On the end of a gripper's piston rod sits the piece that presses castings against two fixed hooks. It takes 7.4 kN, straight along the rod, and touches rough, warm aluminium thousands of times a week.

Measure from the rod's end face with the gripper open. The rod is 44.94 mm thick, travels 60 mm forward, and has an M12 thread 23.5 mm deep in its end. The hooks' faces are 107 mm ahead. The gap between jaw and hooks must suit anything from 20 to 65 mm.

The jaw runs in a channel whose side walls stand 35 mm from the rod's axis and whose floor lies 34 mm below it. The hooks stand in line with the walls, which end 61 mm ahead where castings lie. Worn jaws are changed in the cell with one key. Plan for 400 a year, plus spares.

The rod may turn about its axis, so I make the jaw round: then its angle doesn't matter, and it is turned from bar in C45, which stands up to rough castings better than aluminium.

The channel sets the diameter. At 64 mm the jaw clears the side walls by 3 mm and the floor by 2 mm.

Its face lies 32 mm ahead of the rod's end. The gap to the hooks is then 75 mm open and 15 mm closed, which covers 20 to 65 mm with room at both ends. But the side walls end 46 mm short of the hooks, so a casting thicker than that goes in only if its back is narrower than the 70 mm channel. For wider ones I've asked the hooks' designer to cut the walls back by 25 mm, to 71 mm from the hooks.

A 45 mm socket, 5 mm deep, centres the jaw on the rod, and the rod's end face takes the thrust. One M12 screw only holds it on. Its head lies in a counterbore 17 mm deep, 5 mm below the face, so castings don't strike it. Within its chamfered edges, the face left round it is about 2,770 mm², and 7,400 N presses on it with 2.7 MPa.

With the key alone, the jaw couldn't be changed: the rod is free to turn and the round jaw gives nothing to hold it by, so the key would turn screw, jaw and rod together. Holding the jaw alone wouldn't do, because the rod can turn in its socket as soon as the screw slackens. So I've asked the rod's designer for a 16.5 mm hole drilled 20 mm deep into its side, 45 mm behind its end, which is clear of the M12 thread. Its edge is to be rounded, so that it doesn't cut the rod's seal when the rod is pushed in. With the air let off and the jaw pulled fully forward, that hole lies in the channel. A loose steel pin in it, 16 mm thick and 80 mm long, then stands out of the channel's open top and leans on a side wall while the key turns the screw. The jaw itself needs no hole or flat for this. The model holds only the jaw; the rod's hole and the cut-back side walls belong in the models of those two pieces.

CAD program (build123d, mm):

```python
"""Moving jaw. z runs forward along the rod's axis; with the gripper open, the rod's end face lies at z = 335."""

import math
from typing import NamedTuple
from build123d import *

X, Y, Z = Vector(1, 0, 0), Vector(0, 1, 0), Vector(0, 0, 1)
ADD = Mode.ADD
CUT = Mode.SUBTRACT
UPRIGHT = (Align.CENTER, Align.CENTER, Align.MIN)
PITCH = {3: 0.5, 4: 0.7, 5: 0.8, 6: 1, 8: 1.25, 10: 1.5, 12: 1.75, 16: 2, 20: 2.5, 24: 3}  # metric coarse
FINE_PITCH = 1.5  # metric fine; not used on this part
CLEARANCE = {3: 3.4, 4: 4.5, 5: 5.5, 6: 6.6, 8: 9, 10: 11, 12: 13.5, 16: 17.5}
COUNTERBORE = {6: 11, 8: 15, 10: 18, 12: 20, 16: 26}
LEAD_IN = 0.5  # chamfer on shaft ends, shoulders and bores
LEAD_SLOPE = math.tan(math.radians(30))


def stand(at=(0, 0, 0), out=Z, side=None):
    """The place at a point whose z points along out and whose x points to side."""
    out = Vector(out).normalized()
    side = Vector(side) if side is not None else Y if abs(out.X) > 0.9 else X
    return Location(Plane(at, side - out * side.dot(out), out))


def spot(place, point=(0, 0, 0)):
    return (place * Pos(point)).position


def way(place, direction=Z):
    return spot(place, direction) - place.position


def steps(start, outside, inside=()):
    """Half section of a turned piece from (diameter, end) pairs outside and inside, with lead-in chamfers."""
    def stairs(pairs):
        return [p for (d, z1), z0 in zip(pairs, [start] + [z for _, z in pairs]) for p in ((d / 2, z0), (d / 2, z1))]

    corners, out = stairs(outside) + stairs(inside or [(0, outside[-1][1])])[::-1], []
    for k, p in enumerate(corners):
        a, b = Vector(corners[k - 1]) - Vector(p), Vector(corners[(k + 1) % len(corners)]) - Vector(p)
        if p[0] > 0 and b.cross(a).Z > 0 and min(a.length, b.length) > 1.4:
            out += [(p[0] + v.X / v.length * LEAD_IN, p[1] + v.Y / v.length * LEAD_IN) for v in (a, b)]
        else:
            out.append(p)
    return out


class Holes(NamedTuple):
    """Drilled holes that start at points and run against out. kind: plain (through), blind, tapped (blind), tapped through, reamed (through) or dowel (reamed, blind)."""
    points: list
    out: Vector
    d: float
    depth: float
    kind: str = "plain"
    fine: bool = False

    @property
    def pitch(self):
        return FINE_PITCH if self.fine else PITCH.get(self.d, 0)

    def within(self, place):
        back = place.inverse()
        return self._replace(points=[spot(back, p) for p in self.points], out=way(back, self.out))


class Seat(NamedTuple):
    """Milled round faces and bores: floors at points, cleared to a height along out. mouth: the height at which a bore opens, with a lead-in of 30 degrees that is lead wide."""
    points: list
    out: Vector
    d: float
    height: float
    mouth: float = 0
    lead: float = LEAD_IN

    within = Holes.within


class Pocket(NamedTuple):
    """A milled outline (u, v, corner radius) whose floor is the place's xy plane."""
    place: Location
    corners: list
    height: float

    def within(self, place):
        return self._replace(place=place.inverse() * self.place)


GRIPPER_ROD = 45
ROD_END = 335
MOVING_JAW = steps(ROD_END - 5, [(64, ROD_END + 32)], [(GRIPPER_ROD, ROD_END), (CLEARANCE[12], ROD_END + 15), (COUNTERBORE[12], ROD_END + 32)])


def segments(corners):
    """Lines (start, end) and arcs (start, middle, end) round a polygon whose corners may carry a radius."""
    points, out = [Vector(c[0], c[1]) for c in corners], []
    for k, (p, corner) in enumerate(zip(points, corners)):
        a, b = (points[k - 1] - p).normalized(), (points[(k + 1) % len(points)] - p).normalized()
        radius, half = corner[2] if len(corner) > 2 else 0, math.radians(a.get_angle(b)) / 2
        out.append((p + a * (radius / math.tan(half)), p + (a + b).normalized() * (radius / math.sin(half) - radius), p + b * (radius / math.tan(half))) if radius else (p,))
    return [s for k, arc in enumerate(out) for s in (arc, (arc[-1], out[(k + 1) % len(out)][0])) if (s[0] - s[-1]).length > 1e-6]


def outline(corners):
    return Face(Wire([Edge.make_line(*s) if len(s) == 2 else Edge.make_three_point_arc(*s) for s in segments(corners)]))


def slab(corners, start, end, place=Location(), mode=ADD):
    """Extrudes an outline in a place's xy plane from one z to another."""
    extrude(place * Pos(0, 0, start) * outline(corners), end - start, dir=way(place), mode=mode)


def turned(half_section, place=Location(), mode=ADD):
    revolve(place * Rot(90, 0, 0) * outline(half_section), Axis(place.position, way(place)), mode=mode)


def rod(d, start, end, *places, mode=ADD):
    with Locations(*(place * Pos(0, 0, start) for place in places or [Location()])):
        Cylinder(d / 2, end - start, align=UPRIGHT, mode=mode)


def at_points(points, out=Z):
    return [stand(p, out) for p in points]


def machine(*features):
    """Cuts milled seats and pockets and drilled holes; a tap's drill goes three pitches deeper than its thread."""
    for f in features:
        if isinstance(f, Pocket):
            slab(f.corners, 0, f.height, f.place, CUT)
        elif isinstance(f, Seat):
            rod(f.d, 0, f.height, *at_points(f.points, f.out), mode=CUT)
            for place in at_points(f.points, f.out) if f.mouth else ():
                turned([(f.d / 2 - 0.1, f.mouth - (f.lead + 0.1) / LEAD_SLOPE), (f.d / 2 + f.lead + 0.1, f.mouth + 0.1 / LEAD_SLOPE), (f.d / 2 - 0.1, f.mouth + 0.1 / LEAD_SLOPE)], place, CUT)
        else:
            rod(f.d, -f.depth, 1 if f.kind != "tapped" else 0.01, *at_points(f.points, f.out), mode=CUT)
            if f.kind == "tapped":
                rod(f.d - f.pitch, -f.depth - 3 * f.pitch, 0, *at_points(f.points, f.out), mode=CUT)


def round_piece(half_section, *features):
    with BuildPart() as piece:
        turned(half_section)
        machine(*features)
    return piece.part


result = round_piece(MOVING_JAW)
```
